- Closes the top of a parking wheel's outer tube and passes the trailer's nose load from a lifting screw into that tube.
- Tube: steel, 48 mm outside, 43 mm inside. Datum: its top end.
- Below: a thrust ball bearing, 28 mm outside, whose top ring lies 4 mm below the datum and pushes upward.
- Through the middle: the screw's plain shank, 15 mm in diameter, turning.
- Above: the crank's socket, 22 mm across, turning 8.5 mm above the datum. It comes down on the cap when the leg is wound hard against its upper stop.
- Load: 1.5 kN upward in use. A hand turns the crank just above.
- Rain and salt water.
- Yearly need: 600.

The bearing pushes the cap out of the tube, so a plug that merely sits there would lift off. It is turned from S355 bar and welded round its rim. That weld is a butt about 150 mm long, and its throat cannot exceed the tube's 2.5 mm wall; even with a 1.5 mm throat, 1.5 kN gives it only some 7 MPa.

A spigot, 42.6 mm across and 4 mm long, centres the cap in the tube before welding, so the screw runs true. Its flat end is the bearing's seat. The rim above is 48 mm across, flush with the tube, and 8 mm thick.

The 15.5 mm bore clears the turning shank by 0.5 mm, yet leaves the bearing's ring well supported.

The top edge is rounded to 6 mm, which is kinder to knuckles on the crank. It leaves a flat 36 mm across, more than the socket needs when it bears down. The gap of 0.5 mm lets the socket turn freely in normal use.

The part in FreeCAD (millimetres):

```python
"""Jockey cap."""

import FreeCAD as App
import Part
from FreeCAD import Vector

JOCKEY_OUTER = (48, 2.5)
CAP_SPIGOT = 4
CAP_H = 8
CAP_SPIGOT_D = JOCKEY_OUTER[0] - 2 * JOCKEY_OUTER[1] - 0.4
SCREW_D = 15
CAP_BORE = SCREW_D + 0.5

cap = Part.makeCylinder(JOCKEY_OUTER[0] / 2, CAP_H)
top_edges = [e for e in cap.Edges if e.BoundBox.ZMin > CAP_H - 0.01]
cap = cap.makeFillet(6, top_edges)

spigot = Part.makeCylinder(CAP_SPIGOT_D / 2, CAP_SPIGOT, Vector(0, 0, -CAP_SPIGOT))
bore = Part.makeCylinder(CAP_BORE / 2, CAP_H + CAP_SPIGOT + 2, Vector(0, 0, -CAP_SPIGOT - 1))

result = cap.fuse(spigot).cut(bore).removeSplitter()
Part.show(result)
```
